- Seals a screw cap against the rim of a culture flask's neck. It is the only seal on the flask that opens.
- Datum: the flat ceiling inside the cap. The seat there is 29.4 mm across. A bead that narrows to 28.8 mm begins 2 mm below the ceiling and must keep the seal in the cap.
- The neck's rim is a flat polystyrene ring, 26 mm inside and 28.4 mm outside. It stops 1.3 mm from the ceiling when shut, and about 1.48 mm from it when the cap clicks. It must be tight at both.
- It turns against the rim while being squeezed, by hand, with less than 1.5 N m at the cap.
- Holds 2 kPa, touches the medium, and is gamma sterilised.
- 300,000 a year.

A seal that must be tight at both 1.48 and 1.3 mm, under a hand's torque, has to be soft and thick. Solid rubber squeezed this far would push back much harder. I use closed-cell polyethylene foam with smooth solid skins: the skin seals, slides on the rim and keeps medium out of the cells.

The sheet is 2 mm thick. It is squeezed by about 26% at the click and 35% when shut, so it already seals when the user feels the click. It also fills the height between ceiling and bead.

The disc is 29.4 mm across, the size of its seat. It folds past the 28.8 mm bead and stays behind it. A plain disc without holes is cut from sheet on a steel-rule die and can go in either way up.

CAD program (OpenSCAD, mm):

```openscad
// Liner.

$fn = 96;

liner_d = 29.4;
liner_t = 2;

cylinder(d = liner_d, h = liner_t);
```
